Behind the shin of a humanoid robot a push rod runs from a drive's crank down to the heel. You have the bar between its two ball joints.

Datum: the upper ball's centre. The lower ball's centre is 225 mm away. Both joints are bought rod ends with an M6 male stud that ends 36 mm from the ball's centre. A 3 mm lock nut sits on each stud, with its far face 26 mm from the ball.

The drive peaks at 60 N m on a 48 mm crank, which is 1.25 kN with the crank square to the rod, and about 1.8 kN at the ends of the foot's travel. It pushes and pulls at every step.

The rod is in open view, gets touched, and is wiped with cleaning agents. We need 2,000 a year.

The lock nuts fix the length: 225 - 2 x 26 = 173 mm. Each stud then has 10 mm of thread inside, and I tap M6 to 14 so that the length can be set.

The threads, not buckling, set the diameter. Round bar of 9.525 leaves 1.76 mm of wall round an M6 thread. That ring has 43 mm², so 1.8 kN gives 42 MPa. Between the balls the bar would buckle at π² x 193,000 x 404 / 225² = 15 kN, eight times the load.

The rod is seen and wiped, so I take stainless steel and leave it bare. Grade 303 cuts and taps cleanly.

The bar keeps its stock diameter over the whole length. Sawing and tapping both ends is all it needs.

The part in CadQuery (millimetres):

```python
"""Long ankle rod. Its lower end is at z = 0, and the upper ball's centre at z = 199."""

import cadquery as cq

SHIN = 375
PITCH = {2: 0.4, 3: 0.5, 4: 0.7, 5: 0.8, 6: 1.0, 8: 1.25}


def tap(body, end, thread, depth):
    """Blind threads, with the tap drill's run-on."""
    return (
        body.faces(end)
        .workplane(origin=(0, 0, 0))
        .cboreHole(thread - PITCH[thread], thread, depth, depth + 3 * PITCH[thread])
    )


ANKLE_DRIVES = ((-150, -1), (-235, 1))  # height on the shin, and the side that the output looks to
ROD_D, ROD_START = 9.525, 26  # a rod begins so far from its ball
BAR_THREAD_DEPTH = 14


def rod_length(z):
    return SHIN + z - 2 * ROD_START


d = ROD_D
length = rod_length(ANKLE_DRIVES[0][0])

bar = cq.Workplane("XY").circle(d / 2).extrude(length)
for end in ("<Z", ">Z"):
    bar = tap(bar, end, 6, BAR_THREAD_DEPTH)

result = bar
```
